- Underside of a 2.8 kg vacuum robot. Datum: floor plane, middle of the drive axle; nose toward −y.
- Fits under the chassis floor at z = 18, with 2.9 mm screws at (±66, −116), (±68, −57), (±152, 8), (±57, 38).
- Supports a 400 g battery, 137 × 37 × 37, centred at (0, −87), with its underside at z = 12.
- Carries the cleaning head on 4 mm stubs, |x| 75 to 93, at y = −68, z = 15.8. The head may droop 3°.
- Passing through: the head, x −99 to 103, y −46 to 23, with two tabs at |x| 24 to 32 that reach y = 28 and dip into the cover at full droop; wheels 70 × 20 at x = ±117.5 with arms out to ±143.2; a 42 mm caster at (0, −135), its fork reaching down to z = 7 with the lower edge rounded by 9 mm; an 11 mm brush hub at (−114, −95).
- Floor sensors at (±64, −131.5) and (±150.5, −18); charging plates, 16 × 20, at (±38, −133), and their socket, 10 × 7, at (28, −113.5).
- The bumper's ring, inner radius 163 about (0, 3), moves back 3.5 mm. It also swings 0.6° each way about (0, −158), and its flanks are opened by 1.7 mm for that.
- The bumper's two springs, 6.6 mm thick, lie at x = ±36, y −156 to −138, and reach down to z = 16.8.
- A water tank's tongues enter at |x| 64 to 94, from y = 48 to 32. Its two catches, fingers at |x| 144 to 147.5 with hooks out to 149, spring 2 mm inward and hold behind the cover's rear wall.
- It must slide up a 20 mm sill. 300,000 a year.

The cover is a shallow tray in ABS, injection moulded with 2 mm walls. Its underside lies at z = 10, so the battery rests on the inside at z = 12.

Its round edge has a radius of 162.3 mm about (0, 6.5). That is where the bumper's centre stands when it is pushed in, so a gap of 0.7 mm remains all round. In front, a face sloping at 53° meets the sill and lifts the nose. For that the caster stands 4 mm further back than the brief has it, at y = −131. At −135 its 45 mm opening would break through the edge and take the face away for 9 mm each side of the middle, and the caster's fork would stand up to 2 mm ahead of what was left: a square sill would meet the fork's nearly upright flank instead. At −131 there are 2.3 mm of edge in front of the opening, and the fork stays 2 mm behind the face. Behind the face the corner is filled to 2 mm; the tray's plain corner would be cut down to 0.5 mm there.

The chassis's designer is asked to move the caster and its pocket back by those 4 mm. The opening is drawn for that place, and a fork at −135 would not pass through it. The lead from the right charging plate to the socket, which runs behind the opening at y = −109, is to be laid at −105.5, under the battery's rounded edge, clear of the fork.

The head's stubs lie in four saddles that are open at the top. The chassis shuts them in, so the head needs no pins or clips. Two small rests at z = 12.7 stop it at 3° of droop.

Screws sit in cups that bring their heads up to z = 16. The heads are 2.4 mm high and stay 3.6 mm inside the underside, clear of the sill. Low frames locate the sensors, and narrow slots take the legs of the charging plates. Ribs and slots at the rear guide the tank's tongues. Two more slots, at |x| 141.6 to 147.8, let in its catches, which hook behind the rear wall.

The model, in build123d:

```python
"""Bottom cover."""

import math
from build123d import *

DRAFT = 0.6
WALL = 2
CLEAR = {2.9: 3.4, 2.2: 2.6, 2.5: 2.9}
BUMPER_AT = (0, 3)
BUMPER_TRAVEL = 3.5
NOSE_AT = (0, BUMPER_AT[1] + BUMPER_TRAVEL)  # the bumper's centre when it is pushed in
COVER_Z = 10
FLOOR_Z = 18
COVER_R = 162.3
COVER_END = 48
COVER_SKID = (-155.8, 15.6, 53)
BUMPER_SPRING_X = 36
BUMPER_SPRING_Y = -156
COVER_SCREWS = [(66, -116), (68, -57), (152, 8), (57, 38)]
CLIFFS = [(64, -131.5, 25), (150.5, -18, 270)]
PAD_AT = (38, -133)
PAD_W = 16
PAD_L = 20
PAD_T = 0.4
PAD_SOCKET_AT, PAD_SOCKET = (28, -113.5), (10, 7)
WELL = (103.5, -78, 146, 39)
CASTER_AT = (0, -131)  # far enough back to leave the edge whole in front of its opening
CASTER_D = 42
HEAD_PIVOT, HEAD_ARM_X, HEAD_TAB_X = (-68, 15.8), 84, 28
HEAD_DROP = 3
HEAD_WELL = (-104, -46.5, 104, 29)
BRUSH_AT = (-114, -95)
TANK_TONGUE = (64, 32, 94)
BUTTON_TRAVEL = 2
FINGER_X = (144, 147.5)
ADD = Mode.ADD
CUT = Mode.SUBTRACT
SIDE, FRONT = Plane.YZ, Plane.XZ  # sketches in (y, z) drawn along x, and in (x, z) drawn along y
FAR = 500


def polar(radius, angle, about=(0, 0)):
    return about[0] + radius * math.cos(math.radians(angle)), about[1] + radius * math.sin(math.radians(angle))


def both(points):
    """The points and their mirror images across the middle."""
    return [(side * x, *rest) for x, *rest in points for side in (1, -1)]


def discs(d, *centres):
    with BuildSketch() as s:
        with Locations(*(centres or [(0, 0)])):
            Circle(d / 2)
    return s.sketch


def rect(x0, y0, x1, y1, r=0):
    with BuildSketch() as s:
        with Locations(((x0 + x1) / 2, (y0 + y1) / 2)):
            RectangleRounded(abs(x1 - x0), abs(y1 - y0), r) if r else Rectangle(abs(x1 - x0), abs(y1 - y0))
    return s.sketch


def rects(w, h, centres, r=0):
    with BuildSketch() as s:
        with Locations(*centres):
            RectangleRounded(w, h, r) if r else Rectangle(w, h)
    return s.sketch


def outline(*corners):
    """A polygon; a third number rounds that corner."""
    points = [c[:2] for c in corners]
    if sum(a[0] * b[1] - a[1] * b[0] for a, b in zip(points, points[1:] + points[:1])) < 0:
        points.reverse()
    with BuildSketch() as s:
        Polygon(*points, align=None)
        for x, y, r in (c for c in corners if len(c) == 3):
            fillet(s.vertices().sort_by_distance((x, y, 0))[0], r)
    return s.sketch


def hull(*circles):
    """A belt line round circles (x, y, r), given anticlockwise."""
    turn = [math.degrees(math.atan2(b[1] - a[1], b[0] - a[0]) - math.acos((a[2] - b[2]) / math.dist(a[:2], b[:2])))
            for a, b in zip(circles, circles[1:] + circles[:1])]
    with BuildSketch() as s:
        with BuildLine():
            for k, (a, b) in enumerate(zip(circles, circles[1:] + circles[:1])):
                CenterArc(a[:2], a[2], turn[k - 1], (turn[k] - turn[k - 1]) % 360)
                Line(polar(a[2], turn[k], a), polar(b[2], turn[k], b))
        make_face()
    return s.sketch


def prisms(sketches, start, end, draft=0.0, on=Plane.XY):
    """The sketches drawn out from start to end. They have their size at start; a positive draft thins them toward end."""
    start, end = (-start, -end) if on is FRONT else (start, end)
    way, solids = math.copysign(1, end - start), []
    for sketch in sketches if isinstance(sketches, list) else [sketches]:
        for face in sketch.faces():
            solid = Solid.extrude(face if face.normal_at().Z > 0 else -face, (0, 0, end - start))
            if draft:
                walls = [f for f in solid.faces() if abs(f.normal_at().Z) < 0.5]
                solid = solid.draft(walls, Plane(origin=(0, 0, 0), z_dir=(0, 0, way)), draft)
            solids.append(solid.moved(on.location * Pos(0, 0, start)))
    return solids


def pad(sketches, start, end, draft=0.0, on=Plane.XY, mode=ADD):
    add(prisms(sketches, start, end, draft, on), mode=mode)


def pocket(sketches, start, end, draft=0.0, on=Plane.XY):
    pad(sketches, start, end, draft, on, CUT)


def ribs(sketches, root, top, on=Plane.XY):
    """Ribs and posts that have the sketch's size at their top, and thicken toward the root."""
    pad(sketches, top, root, -DRAFT, on)


def holes(d, centres, start, end, on=Plane.XY, draft=0.0):
    pocket(discs(d, *centres), start, end, draft, on)


def lathed(profile, centres=((0, 0),), on=Plane.XY):
    """Solids of revolution from a profile of (radius, height)."""
    profile = [(r, -h if on is FRONT else h, *rest) for r, h, *rest in profile]
    solid = Solid.revolve(outline(*profile).faces()[0].moved(Plane.XZ.location), 360, Axis.Z)
    return [solid.moved(on.location * Pos(*c)) for c in centres]


def turned(profile, centres=((0, 0),), on=Plane.XY, mode=ADD):
    add(lathed(profile, centres, on), mode=mode)


def towers(centres, base, top, bore, roof):
    """Hollow posts that are cored from the far side of the wall they stand on."""
    way = math.copysign(1, top - base)
    ribs(discs(bore + 3.4, *centres), base + way * 0.5, top)
    holes(bore, centres, top - way * roof, base - way, draft=-DRAFT)


def spun(sketch, at, angle):
    return sketch.moved(Pos(*at) * Rot(0, 0, angle))


def pair(sketch):
    return [sketch, sketch.mirror(Plane.YZ)]


def slope(angle):
    return math.tan(math.radians(angle))


HEAD_REST_Z = HEAD_PIVOT[1] - 2 - (HEAD_WELL[1] - HEAD_PIVOT[0]) * slope(HEAD_DROP)
ALL_COVER_SCREWS = both(COVER_SCREWS)
CLIFF_PLACES = [(side * x, y, 90 + side * (turn - 90)) for x, y, turn in CLIFFS for side in (1, -1)]


def head_ledges(front, rear):
    return pair(rect(HEAD_TAB_X - 6, front, HEAD_TAB_X + 6, rear))


CASE_BORE = 6.6


def pad_legs(out=0.0):
    return [(x, y + side * ((PAD_L - PAD_T) / 2 + out)) for x, y in both([PAD_AT]) for side in (1, -1)]


def skid(y, z, angle):
    """What a sloping face cuts away under the nose."""
    return prisms(outline((y - 5, z + 5 * slope(angle)), (y + z / slope(angle), 0), (y - 5, 0)), -FAR, FAR, 0, SIDE)


def spring_room():
    return prisms(rects(8, 12, both([(BUMPER_SPRING_X, BUMPER_SPRING_Y + 5)])), FLOOR_Z - 1.8, FLOOR_Z)


inside = COVER_Z + WALL
with BuildPart() as p:
    turned([(0, COVER_Z), (COVER_R - 3, COVER_Z), (COVER_R - 0.1, COVER_Z + 3), (COVER_R, FLOOR_Z), (COVER_R - 1.9, FLOOR_Z), (COVER_R - 2, COVER_Z + 3.8),
            (COVER_R - 3.8, inside), (0, inside)], [NOSE_AT])
    pad(rect(-FAR, COVER_END - WALL, FAR, COVER_END + 5) & discs(2 * COVER_R - 7, NOSE_AT), FLOOR_Z, inside, -DRAFT)
    pocket(rect(-FAR, COVER_END, FAR, FAR), FLOOR_Z, COVER_Z, -DRAFT)
    # openings
    pocket([rect(HEAD_WELL[0], HEAD_WELL[1], HEAD_WELL[2], HEAD_WELL[3] - 4), *pair(rect(WELL[0], -64, WELL[2] - 1.5, 34, 3)), discs(14, BRUSH_AT),
            *head_ledges(HEAD_WELL[3] - 5, HEAD_WELL[3]),
            *[spun(rects(17, 4.6, [(0, 0)]), c[:2], c[2]) for c in CLIFF_PLACES], rects(PAD_W + 0.3, 1, pad_legs(PAD_T / 2 - 0.5))], COVER_Z, inside)
    # the sloping face, and a filling that keeps the corner behind it one wall thick
    y, z, angle = COVER_SKID
    behind = skid(y, z + WALL / math.cos(math.radians(angle)), angle)[0]
    add((behind & prisms(discs(2 * COVER_R - 3, NOSE_AT), inside, FLOOR_Z)[0]).solids())
    add(skid(*COVER_SKID), mode=CUT)
    holes(CASTER_D + 3, [CASTER_AT], COVER_Z, FLOOR_Z, draft=-DRAFT)
    add(spring_room(), mode=CUT)
    # screw cups, sensor pockets, the head's saddles and rests, the tank's guides
    towers(ALL_COVER_SCREWS, COVER_Z, FLOOR_Z, CASE_BORE, WALL)
    holes(CLEAR[2.9], ALL_COVER_SCREWS, FLOOR_Z - WALL, FLOOR_Z)
    pad([spun(rects(22.8, 9.6, [(0, 0)]) - rects(20.4, 7.2, [(0, 0)]), c[:2], c[2]) for c in CLIFF_PLACES], inside, inside + 2.5)
    pad(rects(PAD_SOCKET[0] + 2.8, PAD_SOCKET[1] + 2.8, [PAD_SOCKET_AT]) - rects(PAD_SOCKET[0] + 0.4, PAD_SOCKET[1] + 0.4, [PAD_SOCKET_AT]), inside, inside + 2.5)
    saddles = both([(HEAD_ARM_X + side * 5.6, HEAD_PIVOT[0]) for side in (1, -1)])
    ribs(rects(2.4, 13, saddles), inside, FLOOR_Z)
    y, z = HEAD_PIVOT
    for x, _ in saddles:
        pocket(hull((y, z, 2.15), (y, z + 4, 2.25)), x - 2, x + 2, 0, SIDE)
    pad(rects(8, 2, both([(HEAD_ARM_X, HEAD_WELL[1] - 1)])), inside, HEAD_REST_Z)
    x0, y0, x1 = TANK_TONGUE
    ribs(pair(rect(x1 + 0.3, y0, x1 + 1.9, COVER_END - 1)), inside, FLOOR_Z)
    pocket(pair(rect(x0 - 0.25, COVER_END - 4, x1 + 0.25, COVER_END + 1)), inside, FLOOR_Z, -DRAFT)
    pocket(pair(rect(FINGER_X[0] - BUTTON_TRAVEL - 0.4, COVER_END - 4, FINGER_X[1] + 0.3, COVER_END + 1)), inside, FLOOR_Z, -DRAFT)

result = p.part
```
